- 1000 a year, two for each scissor lift table: the head of a hydraulic ram, which pushes on a pin in the upper frame.
- Datum: the pin's centre.
- Bearing: spherical, 42 mm outside, 25 mm bore. The outer ring is 16 mm wide and the ball 20 mm. Circlips for a 42 mm bore, 1.75 mm thick, hold it on both sides. It needs grease every month through an M6 nipple.
- Lugs: 42 mm apart, with loose spacers of 30 mm diameter between them and the ball. The eye must be free to tilt a little. With the table up, the lugs reach along the rod to 47 mm from the pin's centre.
- Rod: C45 steel, 40 mm in diameter, bevelled to a 30 mm round face that ends 30 mm from the centre.
- Room: with the table down, the deck's sheet is 52 mm above the pin.
- Load: 35.3 kN, always pushing.
- Dry workshop air.

The eye is a ring round a bearing, so I turn it from thick S355 tube, a steel that welds readily. It is 68 mm outside and 30 mm wide. That leaves 6 mm to each lug and 18 mm under the closed deck. The rod has less room: with the table up, its 40 mm stand between the lugs with 1 mm on each side, as far as 47 mm from the pin. So the eye can tilt on its ball by about 1 degree.

A flat milled 30 mm from the centre meets the rod's 30 mm face. Between flat and bearing 9 mm of steel remains, or just under 8 mm at the circlip grooves. That is enough because the ram only pushes: the thrust goes straight from the rod into the bearing's ring, at 35,300 / (42 x 16) = 53 N/mm².

Welding so close would pull a finished bore out of round, so the 42 mm seat is bored to size afterwards. The rod's C45 holds about 0.45% carbon and would harden and crack beside a cold weld, so the eye and the rod's end are preheated to about 250 °C, and cool slowly after welding. The circlip grooves are 44.5 mm in diameter.

The nipple's M6 hole enters from the side, at right angles to the rod and clear of the weld. A small milled spot gives it a flat seat.

CAD program (CadQuery, mm):

```python
"""Rod eye."""

import cadquery as cq

CLIP_PLAY = 0.1
EYE_R, EYE_W, EYE_FLAT = 34, 30, 30
EYE_BEARING_D = 42
EYE_RING_W = 16
NIPPLE_SEAT, NIPPLE_SPOT = 33, 10
EYE_CLIP_T, EYE_CLIP_GROOVE = 1.75, 44.5  # DIN 472

eye = (
    cq.Workplane("XZ")
    .circle(EYE_R)
    .circle(EYE_BEARING_D / 2)
    .extrude(EYE_W / 2, both=True)
    .edges("%CIRCLE")
    .chamfer(1)
)
below_flat = (
    cq.Workplane("XY")
    .workplane(offset=-EYE_FLAT)
    .rect(3 * EYE_R, 2 * EYE_W)
    .extrude(-EYE_R)
)
eye = eye.cut(below_flat)

clip_groove = (
    cq.Workplane("XZ")
    .workplane(offset=EYE_RING_W / 2)
    .circle(EYE_CLIP_GROOVE / 2)
    .extrude(EYE_CLIP_T + CLIP_PLAY)
)
eye = eye.cut(clip_groove).cut(clip_groove.mirror("XZ"))

nipple_seat = cq.Workplane("YZ").workplane(offset=NIPPLE_SEAT)
eye = eye.cut(nipple_seat.circle(NIPPLE_SPOT / 2).extrude(2, combine=False))
eye = eye.cut(nipple_seat.circle(6 / 2).extrude(-EYE_R / 2, combine=False))  # M6, for the grease nipple

result = eye
```
